This part ends the bell section of a trombone, where the hand slide plugs in. All positions are from the tip of the slide's tenon when home; forward is toward the slide.

- The tenon is 14.5 mm at its tip and grows 1 in 20 on the diameter. Its shoulder is 26 mm forward. Its bore is 13.4 mm.
- The neckpipe, 15 mm outside and 14 mm inside, ends 32 mm behind the datum.
- A loose nut, slipped on from behind, pulls the joint together. Its rear lip has a 17.6 mm hole and its thread a 19.2 mm core. The front of the lip stands 22 mm forward when tight.
- A brace foot, 13 mm across, sits on the side about 3 mm forward.

The joint must hold any angle against 0.7 N m of twist, stay airtight and come apart by hand. Make 1,000 a year.

Friction has to hold the angle, so the front is bored to the tenon's own 1 in 20 taper, reaching 15.7 mm at the mouth. The receiver ends 24 mm forward, 2 mm short of the tenon's shoulder, so the tapers seat before the faces can touch.

A collar of 18.8 mm, 2 mm long, gives the nut's lip something to pull on. It passes the 19.2 mm thread core but not the 17.6 mm hole, so the nut stays on the bell section. The body behind it is 17 mm, which lets the nut slide back.

At the rear a 15.1 mm bore, 12 mm deep, takes the neckpipe with solder room. Between the two seats the bore is 14 mm, level with the pipe's inside. The whole length is 68 mm, turned in nickel silver, with one ornamental line.

CAD program (CadQuery, mm):

```python
"""Bell receiver. Takes the neckpipe behind and the tenon's taper in front; its collar keeps the nut.

z runs forward from the neckpipe end of the receiver; the tenon's tip, the brief's datum, is at z = 44.
TENON_X and RECEIVER_X are places along the slide, and only their difference counts here.
"""

import cadquery as cq

GAP = 0.1  # solder room on a diameter
EDGE = 0.3
LINE_W, LINE_DEEP = 0.5, 0.15  # turned ornamental lines
TAPER = 1 / 20  # of the tenon, on the diameter
TENON_X = -107.5
TENON_D = 14.5
TUBE_WALL = 0.5
NECKPIPE_D = 15
RECEIVER_X, RECEIVER_L, RECEIVER_D, RECEIVER_SEAT_L, RECEIVER_LINE, COLLAR_D, COLLAR_L = -151.5, 68, 17, 12, 59, 18.8, 2

tip = TENON_X - RECEIVER_X
outer_r = RECEIVER_D / 2
collar_r = COLLAR_D / 2
seat_r = (NECKPIPE_D + GAP) / 2
bore_r = NECKPIPE_D / 2 - TUBE_WALL

profile = [
    # outside, from the neckpipe end to the collar
    (seat_r, 0),
    (outer_r - EDGE, 0),
    (outer_r, EDGE),
    (outer_r, RECEIVER_LINE),
    (outer_r - LINE_DEEP, RECEIVER_LINE),
    (outer_r - LINE_DEEP, RECEIVER_LINE + LINE_W),
    (outer_r, RECEIVER_LINE + LINE_W),
    (outer_r, RECEIVER_L - COLLAR_L),
    (collar_r, RECEIVER_L - COLLAR_L),
    (collar_r, RECEIVER_L - EDGE),
    (collar_r - EDGE, RECEIVER_L),
    # inside, back through the tenon's taper to the neckpipe seat
    ((TENON_D + (RECEIVER_L - tip) * TAPER) / 2, RECEIVER_L),
    (TENON_D / 2 - TAPER, tip - 2),
    (bore_r, tip - 2),
    (bore_r, RECEIVER_SEAT_L),
    (seat_r, RECEIVER_SEAT_L),
]

result = cq.Workplane("XZ").polyline(profile).close().revolve(360, (0, 0, 0), (0, 1, 0))
```
